- Job: the middle piece of a diagonal strut that keeps an underwater vehicle's side frame from racking.
- Datum: the strut's middle, on its axis. The eyes' centres lie 303.8 mm from it, one each way.
- Neighbours: an M10 eye bolt at each end, 180 mm from eye centre to tip, threaded over its last 60 mm, right-handed. Each carries a jam nut 8.4 mm high.
- The axis runs 6 mm from the inner face of a plastic side plate. The plate has a window there, free for 240 mm either side of the datum.
- Load: 4.1 kN pull, if one strut carries its side's half of the 6,500 N lift; 0.7 kN push from the thrusters.
- Seawater to 300 m, knocks on deck.
- 48 a year.

The eye bolts leave a gap in the middle of the strut, so this piece is a plain bar with a thread in each end. I saw it from 20 mm bright 316 bar, which needs no turning and stands in seawater beside stainless eye bolts.

Length follows from the bolts. At 300 mm, each end lies 153.8 mm from its eye. That puts 26 mm of bolt in the barrel and leaves thread outside for the jam nut. The barrel also stays well inside the window, which it must, because its 10 mm radius is more than the 6 mm to the plate's face.

The M10 threads are 30 mm deep, so a bolt can go nearly 4 mm further in when the strut is set to length. Beside the thread, 236 mm² of steel remains: 4,100 / 236 = 17 MPa.

The part in CadQuery (millimetres):

```python
"""Strut barrel."""

import cadquery as cq

BARREL_OD = 20
BARREL_LENGTH = 300
PITCH = {3: 0.5, 4: 0.7, 5: 0.8, 6: 1, 8: 1.25, 10: 1.5, 12: 1.75, 16: 1.5, 25: 1.5, 30: 1.5}


def tapped(d, depth):
    """A blind thread; the tap drill goes three pitches deeper."""
    core, end = (d - PITCH[d]) / 2, depth + 3 * PITCH[d]
    return (
        cq.Workplane("XZ")
        .polyline([(0, 1), (d / 2, 1), (d / 2, -depth), (core, -depth), (core, -end), (0, -end - 0.6 * core)])
        .close()
        .revolve(360, (0, 0, 0), (0, 1, 0))
    )


thread = tapped(10, 30).translate((0, 0, BARREL_LENGTH / 2))

barrel = (
    cq.Workplane("XY")
    .circle(BARREL_OD / 2)
    .extrude(BARREL_LENGTH / 2, both=True)
    .cut(thread)
    .cut(thread.mirror("XY"))
)

result = barrel
```
